A spring balancer helps a robot's shoulder motor. Its housing holds two nested springs and swings on two pivots while a rod is pulled out of its front. Positions are along the rod, from the pivot axis, forward positive.

- Springs: the outer one has 230 mm diameter. Their front ends rest at 215 mm, and together they push forward with up to 36 kN. At rest they are already squeezed by 165 mm and push with 16 kN.
- Piston on the rod: 234 mm diameter, rear end at -447 mm when at rest.
- Rod guide: 90 mm spigot, 25 mm long, with a 140 mm flange at 240 mm and six M10 screws on a 116 mm circle.
- Pivots: bronze bushes, 50 mm bore and 40 mm long, centred 187 mm to each side. Their blocks leave 334 mm between them.
- The springs go in from the rear, which a bolted plate then closes.
- Wet grit all round.
- 1,500 a year.

Tube, front floor and pivots carry one load, so I cast them as one piece of ductile iron round a single core. A welded tube would need its pivots aligned and its seams checked under 36 kN that changes with every swing.

The can is 260 mm outside with a 7 mm wall. Its 246 mm bore clears the spring by 8 mm and the piston by 6. Between floor and pivots the wall carries 36,000 / (π × 253 × 7) = 6.5 MPa. Round the pivots it thickens to 10 mm.

Each pivot is a 49.85 mm journal on a conical root. With 18 kN at the bush's middle, 20.4 mm out, the root sees 30 MPa. Each shoulder stands 0.4 mm off its block, and through that gap wet grit would get into the bush. So each 75 mm shoulder face has a groove from 60 to 70 mm diameter, 2.8 mm deep, for an O-ring 60x4 that bears on the block. The ring is squeezed by 20%, and still by 10% when the housing has drifted over to the other block.

The bush's outer end is open too, and only the block can close it. I ask the blocks' designer for a steel cap on each, 80 mm across and 3 mm thick, with four M5 screws on a 68 mm circle. It sits on a ring gasket 1.5 mm thick, which leaves room for the 0.4 mm that the journal can drift out. Without the caps, grit still gets in there.

The front floor is 25 mm thick round the guide, thins to 15 mm at the outer spring's edge, and is bored to 90 mm for the guide. The rear face lies at -455 mm, 8 mm behind the piston. There an octagonal flange carries eight M10 threads, one in each corner.

Once the rod is unhooked, the piston rests on the rear plate and the springs press it there with 15 kN. Whoever then unscrews the plate is hit by piston and springs, which have 157 mm still to stretch. So the can bears a warning on its top beside the flange, cast on in raised letters 10 mm high: springs loaded, open only in a press. The letters stand 2 mm proud, so that paint doesn't hide them. The press must hold the plate over more than 157 mm of travel.

The part in CadQuery (millimetres):

```python
"""Balancer housing."""

import math
import cadquery as cq

LEAD = 1
PILOT = 0.15
CAN, CAN_WALL, CAN_REAR, CAN_FRONT = 260, 7, -455, 240
JOURNAL = 50
PIVOT_GROOVE = (70, 60, 2.8)  # outside, inside and depth, in each pivot's shoulder: its O-ring 60x4 keeps grit out of the bush
BLOCK_Y = 187
BLOCK_WIDE = 40
GUIDE_SEAT = 90
SPRING_SEAT = 215


def spun(profile, plane):
    """A solid of revolution about the plane's y axis through (diameter, y) points."""
    return cq.Workplane(plane).polyline([(d / 2, y) for d, y in profile]).close().revolve(360, (0, 0, 0), (0, 1, 0))


def tapped(places, d, pitch, depth):
    """Threaded holes, each with its drill's point."""
    drill, shoulder = d - pitch, depth + 3 * pitch
    hole = spun([(0, 0.2), (d, 0.2), (d, -depth), (drill, -depth), (drill, -shoulder), (0, -shoulder - 0.3 * drill)], "XZ").val()
    return places.eachpoint(lambda loc: hole.moved(loc), True)


GUIDE_SCREWS, CAN_SCREWS = (116, 6, 10), (CAN + 24, 8, 10)
SHOULDER_FACE = BLOCK_Y - BLOCK_WIDE / 2 - 0.4
JOURNAL_END = BLOCK_Y + BLOCK_WIDE / 2
WARNING = [("SPRINGS LOADED", 3.75), ("OPEN ONLY IN A PRESS", -12.25)]  # each line and the y of its foot, on top of the can beside the flange
LETTERS = {"A": "1793 46", "D": "178621", "E": "9713 46", "G": "971365", "I": "82", "L": "713", "N": "1739", "O": "17931",
           "P": "17964", "R": "179643", "S": "974631", "Y": "759 52"}  # strokes from key to key of a number pad, with 7 at the top left
STROKE = 1.5


def raised_letters(text, foot):
    """The strokes of a line that reads forward, 10 mm high and 2 proud of the can."""
    strokes = []
    for k, letter in enumerate(text):
        for keys in LETTERS.get(letter, "").split():
            points = [(CAN_REAR + 55 + 9 * k + 2.5 * ((int(key) - 1) % 3), foot + 4.25 * ((int(key) - 1) // 3)) for key in keys]
            for a, b in zip(points, points[1:]):
                strokes.append(
                    cq.Workplane("XY")
                    .box(math.dist(a, b) + STROKE, STROKE, 5, centered=(True, True, False))
                    .rotate((0, 0, 0), (0, 0, 1), math.degrees(math.atan2(b[1] - a[1], b[0] - a[0])))
                    .translate(((a[0] + b[0]) / 2, (a[1] + b[1]) / 2, CAN / 2 - 3))
                    .val()
                )
    return strokes


# the can, with a thicker belt at the trunnions
can = spun([(0, CAN_REAR), (CAN + 54, CAN_REAR), (CAN + 54, CAN_REAR + 24), (CAN, CAN_REAR + 44),
            (CAN, -75), (CAN + 6, -60), (CAN + 6, 60), (CAN, 75),
            (CAN, CAN_FRONT - 14), (176, CAN_FRONT - 3), (173, CAN_FRONT), (0, CAN_FRONT)], "YX")
can = can.edges(cq.selectors.BoxSelector((CAN_FRONT - 15, -CAN, -CAN), (CAN_FRONT - 13, CAN, CAN))).fillet(20)

# an octagon, with a screw in each corner
flange = cq.Workplane("YZ").polygon(CAN_SCREWS[1], CAN_SCREWS[0]).offset2D(13).extrude(6 - CAN_REAR, both=True)

# the trunnion's cone narrows from 110 to this at its shoulder
shoulder = 110 - 36 * (SHOULDER_FACE - 110) / (SHOULDER_FACE + 2 - 110)
journal = JOURNAL - PILOT
trunnion = spun([(0, 110), (110, 110), (shoulder, SHOULDER_FACE),
                 (PIVOT_GROOVE[0], SHOULDER_FACE), (PIVOT_GROOVE[0], SHOULDER_FACE - PIVOT_GROOVE[2]),
                 (PIVOT_GROOVE[1], SHOULDER_FACE - PIVOT_GROOVE[2]), (PIVOT_GROOVE[1], SHOULDER_FACE),
                 (journal, SHOULDER_FACE), (journal, JOURNAL_END - LEAD / 2), (journal - LEAD, JOURNAL_END), (0, JOURNAL_END)], "XY")

letters = [stroke for text, foot in WARNING for stroke in raised_letters(text, foot)]

# the spring's room and the guide seat
bore = CAN - 2 * CAN_WALL
room = spun([(0, CAN_REAR - 1), (bore, CAN_REAR - 1), (bore, SPRING_SEAT - 7), (bore - 14, SPRING_SEAT),
             (GUIDE_SEAT, SPRING_SEAT), (GUIDE_SEAT, CAN_FRONT - LEAD), (GUIDE_SEAT + 4 * LEAD, CAN_FRONT + LEAD), (0, CAN_FRONT + LEAD)], "YX")

rear = cq.Workplane(cq.Plane((CAN_REAR, 0, 0), (0, 1, 0), (-1, 0, 0)))
front = cq.Workplane("YZ", origin=(CAN_FRONT, 0, 0))
cover_threads = tapped(rear.polarArray(CAN_SCREWS[0] / 2, 0, 360, CAN_SCREWS[1]), CAN_SCREWS[2], 1.5, 20)
guide_threads = tapped(front.polarArray(GUIDE_SCREWS[0] / 2, 30, 360, GUIDE_SCREWS[1]), GUIDE_SCREWS[2], 1.5, 15)

result = (
    can.intersect(flange)
    .union(trunnion)
    .union(trunnion.mirror("XZ"))
    .union(cq.Workplane("XY").newObject(letters))
    .cut(room)
    .cut(cover_threads)
    .cut(guide_threads)
)
```
